A slide-in battery for a small quadcopter needs a cover that also locks it in the craft, so that a crash or a pull doesn't free it but a thumb does. In mm from the ground under the craft's middle, tail toward +y, it closes a tray 23 wide from y −11 to 38.4, with its rim at z 17.5, walls 1.1 thick and side windows 3.2 wide at y −7 and 33.5 whose upper edge is at z 12.5; the cell's top is at z 16.9 and its rear end at y 28.7, and a notch 7.6 wide and 1.6 deep in the tray's tail wall gives room to move downward. Two rails of the craft, 10.6 apart, run over it at z 18.7, and a fixed wall 1 thick comes down to that height from y 35 to 36; between the rails the last 5 in front of the wall are free up to z 23, and behind the wall an opening 10.6 wide leads up to the thumb at about z 26; 200,000 are wanted a year.

The fixed wall at y 35 is what the lock can catch. I cut a tongue free in the lid with two slits, 6.6 mm wide and 1.15 mm thick, rooted at y 26.5. Its barb stands 0.1 mm in front of the wall and overlaps it by 0.5 mm. The barb's rear face is square, so pulling doesn't push it down; its front is ramped.

Pressing it clear bends 8.4 mm of tongue by 0.5 mm: 1.5 × 1.15 × 0.5 / 8.4² = 1.2 % strain, which ABS bears time after time.

Behind the wall a tab rises to z 25.8. The slits divide it in three: the middle is the thumb pad, the sides are the grip. Its front face also stops the battery against the wall when it is pushed home.

Four hooks snap into the tray's windows. The piece is injection moulded, and notches in its edge let the mould form the hooks' catches without slides.

The part in CadQuery (millimetres):

```python
"""Battery lid."""

import math
import cadquery as cq

WALL = 1
DRAFT = 1  # degrees
RIB_DRAFT = 0.6
GAP = 0.1  # between neighbouring mouldings
LEAD_IN = 0.3
BARB, SNAP_PLAY = 0.4, 0.1  # depth of a snap's catch, and its play when home
SLOT = 0.5
PACK_W, PACK_Y, PACK_Z = 23, (-11, 38.4), (8.8, 18.5)
PACK_WALL = 1.1
PACK_LID = PACK_Z[1] - WALL
BAY_PLAY = 0.2
TAB_W, TAB_Y, TAB_TOP = 10.2, 36.2, 25.8
BULKHEAD_Y = TAB_Y - BAY_PLAY - WALL
LATCH_W = 6.6
LATCH_T = 1.15
LATCH_ROOT = 26.5
LATCH_BARB = 0.7
PACK_HOOK_Y = (-7, 33.5)
PACK_HOOK_W = 3
PACK_CATCH = 12.5
PACK_LEG = PACK_W / 2 - PACK_WALL - GAP  # the outer face of the lid's hooks


def across(profile, plane, width, origin=(0, 0, 0)):
    """A profile on a plane, extruded to both sides."""
    return cq.Workplane(plane, origin=origin).polyline(profile).close().extrude(width / 2, both=True)


def latch_slits():
    """Two drafted slits, with their nominal sizes at the top of the tab."""
    height = TAB_TOP - PACK_LID
    flare = 2 * height * math.tan(math.radians(RIB_DRAFT))
    y0, y1 = LATCH_ROOT, PACK_Y[1] + GAP
    x = (LATCH_W + SLOT) / 2
    return (
        cq.Workplane("XY", origin=(0, (y0 + y1) / 2, PACK_LID))
        .pushPoints([(x, 0), (-x, 0)])
        .rect(SLOT + flare, y1 - y0 + flare)
        .extrude(height, taper=RIB_DRAFT)
    )


leg, catch = PACK_LEG, PACK_CATCH - SNAP_PLAY
hook = [
    (leg - 0.08, PACK_Z[1]),
    (leg, catch),
    (leg + BARB + 0.05, catch),
    (leg + BARB + 0.05, catch - 0.3),
    (leg - 0.3, catch - 1.2),
    (leg - WALL, catch - 1.2),
    (leg - WALL - 0.14, PACK_Z[1]),
]

pack_outline = cq.Sketch().rect(PACK_W, PACK_Y[1] - PACK_Y[0]).vertices().fillet(1.5)
lid = (
    cq.Workplane("XY", origin=(0, sum(PACK_Y) / 2, PACK_LID))
    .placeSketch(pack_outline)
    .extrude(WALL, taper=DRAFT)
    .faces(">Z")
    .edges()
    .chamfer(LEAD_IN)
)
for s in (1, -1):
    for y in PACK_HOOK_Y:
        notch = cq.Workplane("XY", origin=(s * (leg - 0.3 + PACK_W / 2), y, PACK_LID)).box(
            PACK_W, PACK_HOOK_W, WALL, centered=(True, True, False)
        )
        lid = lid.cut(notch).union(across([(s * x, z) for x, z in hook], "XZ", PACK_HOOK_W, (0, y, 0)))

# The tab: two grips, and between two slits the latch with its barb and its thumb pad
tab_end = PACK_Y[1] - LEAD_IN
tab = (
    cq.Workplane("XY", origin=(0, (TAB_Y + tab_end) / 2, PACK_Z[1]))
    .rect(TAB_W, tab_end - TAB_Y)
    .extrude(TAB_TOP - PACK_Z[1], taper=RIB_DRAFT)
)
belly = [
    (LATCH_ROOT - 3, PACK_LID),
    (LATCH_ROOT - 1, PACK_Z[1] - LATCH_T),
    (TAB_Y, PACK_Z[1] - LATCH_T),
    (TAB_Y + WALL, PACK_LID),
]
face = BULKHEAD_Y - GAP
barb = [
    (face - 2.2, PACK_Z[1]),
    (face, PACK_Z[1]),
    (face, PACK_Z[1] + LATCH_BARB),
    (face - 0.4, PACK_Z[1] + LATCH_BARB),
]
lid = (
    lid.union(tab)
    .union(across(belly, "YZ", LATCH_W - GAP))
    .cut(latch_slits())
    .union(across(barb, "YZ", LATCH_W - 2))
)

result = lid
```
